Along each side of a moving steel block, the gap above the rail's wall has to be closed against dust and oil mist. Measured from the rail's base and middle, the block's side is at 30 mm and has a dovetail slot centred 36.5 mm up, 6 mm wide at its bottom, 1.5 mm deep, with 60 degree flanks; the rail's top is 30.5 mm up and flat from 31 to 35 mm. The slot runs on through the end caps for 97 mm in all, a seal at each end closes it, travel is at 400 mm/s, and 10,000 pieces a year are needed.

Nothing changes along its length, so the seal is an extruded nitrile profile cut to 97 mm. Nitrile stands up to the oil.

Its root slides into the dovetail from the end with 0.1 mm of play and needs no glue or screws; the end seals stop it from creeping out. From a web 1 mm thick on the block's side, a thin lip slants down and outward to 5 mm from the block, which is the outer edge of the rail's flat top.

Drawn free, the lip's tip lies 0.4 mm below the rail's surface, so it is always bent a little and keeps touching as it wears. The tip is 0.8 mm wide, to bend easily and add little drag.

The model, in build123d:

```python
"""Upper seal."""

import math
from build123d import *

RAIL_H = 30.5
BLOCK_L = 75
DOVETAIL_W, DOVETAIL_DEEP, DOVETAIL_ANGLE, DOVETAIL_Z = 6, 1.5, 60, 36.5  # holds the upper seal
CAP_T = 11
WEB_T, WEB_H, LIP_OUT, LIP_T, LIP_PRESS, ROOT_PLAY = 1, 6.5, 5, 0.8, 0.4, 0.1  # upper seal


def across(y):
    """The plane across the seal at y; its sketch coordinates are x and z, and it faces -y."""
    return Plane.XZ.offset(-y)


def dovetail(play=0):
    """The half outline of the upper seal's root, from the block's side inward."""
    neck = DOVETAIL_W / 2 - DOVETAIL_DEEP / math.tan(math.radians(DOVETAIL_ANGLE))
    return [(0, neck - play), (play - DOVETAIL_DEEP, DOVETAIL_W / 2 - 2 * play)]


def upper_seal_profile():
    """x outward from the block's side, z from the dovetail's middle; the lip presses on the rail's top."""
    (_, neck), root = dovetail(ROOT_PLAY)
    tip, foot, top = RAIL_H - LIP_PRESS - DOVETAIL_Z, -WEB_H / 2, WEB_H / 2
    return [(0, neck), root, (root[0], -root[1]), (0, -neck), (0, foot), (WEB_T, foot), (LIP_OUT - LIP_T, tip), (LIP_OUT, tip),
            (LIP_OUT, tip + LIP_T / 2), (WEB_T, foot + 2 * LIP_T), (WEB_T, top), (0, top)]


with BuildPart() as seal:
    with BuildSketch(across(0)):
        Polygon(*upper_seal_profile(), align=None)
    extrude(amount=BLOCK_L / 2 + CAP_T, both=True)

result = seal.part
```
